At the tail of a racing drone, one piece must hold two antennas and survive being knocked. It has two round posts to hold on to, 5 mm across, 32 mm apart and 20.5 mm tall, standing between two plates. Take the point midway between their feet as datum. The video antenna's stalk is 3.6 mm thick, leans back by 32 degrees, and passes 5 mm behind the posts' line at the height of their tops. It reaches 9.5 mm into the holder, and two thin leads leave its lower end. A control aerial, a rod 2.4 mm thick and 40 mm long, lies crosswise 5.2 mm behind the line and 3 mm up; its 1.1 mm lead passes forward near the top, 6.6 mm to the right. Both must go in by hand. Propellers sweep past 22 mm to either side. The mould may open only in one straight pull, and 1,500 sets are built a year.

A rigid holder would pass every knock on to the antenna, so this one is moulded in TPU. Two sleeves, 7.4 mm across at the top, slide over the posts. They are as tall as the posts, so the plates trap them and no screw is needed. They reach 19.7 mm to each side, inside the propellers' sweep. A web joins them, 2 mm thick at the top and 1.3 mm at its foot.

In the middle a boss, 9 mm deep and 8.4 mm wide, holds the stalk. Its bore leans by 32 degrees and could not be drawn in a straight pull, so it is drilled afterwards. At 3.3 mm it grips the 3.6 mm stalk, and it runs right through to let the leads out.

Two hooks, 4 mm wide, carry the control aerial. Each opens upward through a 1.8 mm throat, and the 2.4 mm rod snaps down past it. A notch 1.6 mm wide lets the lead through the web. Hooks and notch have faces that lean by 3 degrees, where the mould's halves shut on each other. Above each hook the upper half also shapes the web's rear face. With the draft of the rest of the web, that face would lean 1 degree the wrong way and overhang by 0.26 mm over its 15 mm, against the straight pull. So a strip there starts 0.3 mm in from the web's top edge and leans 1 degree forward as it rises, which leaves the web 1.4 mm thick. Its sides lean by 3 degrees too, from 5.6 mm apart at the hook to 7.2 mm at the top. A strip only as wide as the hook would cut the notch's rounded corner and leave a sharp sliver of steel in the mould; this one meets the notch on the flat of its floor.

The part in build123d (millimetres):

```python
"""Antenna holder."""

from build123d import *

PLATE_T, ARM_T, POST_H = 2, 5, 20.5
BRACE_Z = 1
ARM_Z = BRACE_Z + PLATE_T
MID_Z = ARM_Z + ARM_T
DECK_Z = MID_Z + PLATE_T
SIDES = (1, -1)
TAIL_X = 16
TAIL_Y = -64
POST_D = 5
TAIL_POSTS = [(s * TAIL_X, TAIL_Y) for s in SIDES]
DRAFT, SHUT_OFF = 1, 3  # faces at which a mould's core shuts on its cavity lean further
RX_COAX = (5.8, -45.5)
AERIAL_Y = -69.2
AERIAL_Z = 13
AERIAL_D = 2.4
HOOK_X, HOOK_W, HOOK_WALL, HOOK_H, HOOK_BARB, NOTCH_W, NOTCH_H, NOTCH_R = 10, 4, 1.3, 5.5, 0.3, 1.6, 3.5, 0.7
ANTENNA_Y = -69
ANTENNA_LEAN = 32
STALK_D = 3.6
STALK_IN = 9.5
SLEEVE_D = 7.4
HOLDER_WEB_T = 2
STRIP_IN = 0.3  # from the web's top edge; its draft takes 0.26 down to the hooks
HOLDER_BOSS_H = 9
STALK_GRIP = 0.3
HOLDER_BOSS = [(4.2, -60.5, 1.5), (4.2, -67.5, 4), (2.9, -72.6, 2.4)]


def corners(points):
    """A face from corners (x, y, radius)."""
    with BuildSketch(mode=Mode.PRIVATE) as shape:
        with BuildLine():
            FilletPolyline([p[:2] for p in points], radius=[p[2] for p in points], close=True)
        make_face()
    face = shape.face()
    return face if face.normal_at().Z > 0 else -face


def mirrored(points):
    return [(-x, y, r) for x, y, r in reversed(points) if x]


def both_halves(half):
    return corners(half + mirrored(half))


STALK_PLACE = Pos(0, ANTENNA_Y - TAIL_Y, POST_H) * Rot(ANTENNA_LEAN, 0, 0)
WEB_Y = (HOLDER_WEB_T - SLEEVE_D) / 2 + 0.3


def holder_body():
    """Two sleeves that slide over the tail posts, a web, the boss for the stalk and two lugs for the aerial."""
    with BuildPart(mode=Mode.PRIVATE) as holder:
        with BuildSketch(Plane.XY.offset(POST_H)):
            with Locations([(x, 0) for x, _ in TAIL_POSTS]):
                Circle(SLEEVE_D / 2)
        extrude(amount=-POST_H, taper=DRAFT * 0.6)  # below the top plate
        with BuildSketch(Plane.XY.offset(POST_H)):
            with Locations((0, WEB_Y)):
                Rectangle(2 * TAIL_X, HOLDER_WEB_T)
        extrude(amount=-POST_H, taper=DRAFT)
        extrude(Pos(0, -TAIL_Y, POST_H) * both_halves(HOLDER_BOSS), -HOLDER_BOSS_H, taper=DRAFT)
        extrude(hook_outlines(), -HOOK_H, taper=SHUT_OFF)
    return holder.part


def hook_outlines():
    with BuildSketch(Plane.XY.offset(HOOK_H), mode=Mode.PRIVATE) as hooks:
        with Locations([(s * HOOK_X, WEB_Y) for s in SIDES]):
            Rectangle(HOOK_W, WEB_Y + TAIL_Y - AERIAL_Y + AERIAL_D / 2 + HOOK_WALL, align=(Align.CENTER, Align.MAX))
    return hooks.sketch


def aerial_seats():
    """The aerial snaps down into them."""
    throat, mouth = AERIAL_D / 2 - HOOK_BARB, DECK_Z + HOOK_H - AERIAL_Z
    with BuildPart(mode=Mode.PRIVATE) as room:
        for s in SIDES:
            with BuildSketch(Plane.YZ.offset(s * HOOK_X)):
                with Locations((AERIAL_Y - TAIL_Y, AERIAL_Z - DECK_Z)):
                    Circle(AERIAL_D / 2)
                    Polygon((-throat, 0), (throat, 0), (throat, AERIAL_D / 2), (AERIAL_D / 2, mouth), (-AERIAL_D / 2, mouth), (-throat, AERIAL_D / 2), align=None)
            extrude(amount=HOOK_W / 2, both=True)
    return room.part


def lead_notch():
    """Lets the aerial's lead through the web; it runs out on both sides, and widens upward."""
    with BuildPart(mode=Mode.PRIVATE) as notch:
        with BuildSketch(Plane.XY.offset(POST_H - NOTCH_H)):
            with Locations((RX_COAX[0] + NOTCH_W / 2, WEB_Y)):
                Rectangle(NOTCH_W, HOLDER_WEB_T + NOTCH_W)
        extrude(amount=NOTCH_H, taper=-SHUT_OFF)
        fillet(notch.edges().group_by(Axis.Z)[0].filter_by(Axis.Y), NOTCH_R)
    return notch.part


def web_strips():
    """Above the hooks the mould's upper half shapes the web's rear face, so there it leans forward as it rises."""
    with BuildPart(mode=Mode.PRIVATE) as strips:
        with BuildSketch(Plane.XY.offset(HOOK_H)):
            with Locations([(s * HOOK_X, WEB_Y) for s in SIDES]):
                Rectangle(HOOK_W + NOTCH_W, HOLDER_WEB_T + 2 * STRIP_IN)  # wide enough to meet the notch on its flat floor
        extrude(amount=POST_H - HOOK_H, taper=-SHUT_OFF)
        with BuildSketch(Plane.XY.offset(HOOK_H)):
            with Locations((0, WEB_Y - HOLDER_WEB_T / 2 + STRIP_IN)):
                Rectangle(2 * TAIL_X, 2 * HOLDER_WEB_T, align=(Align.CENTER, Align.MIN))
        extrude(amount=POST_H - HOOK_H, taper=DRAFT, mode=Mode.SUBTRACT)  # the web that stays
    return strips.part


with BuildPart() as holder:
    add(holder_body())
    add([aerial_seats(), lead_notch(), web_strips()], mode=Mode.SUBTRACT)
    with Locations([(x, 0) for x, _ in TAIL_POSTS]):
        Hole(POST_D / 2)
    with Locations(STALK_PLACE):
        Hole((STALK_D - STALK_GRIP) / 2, STALK_IN + 3)

result = holder.part
```
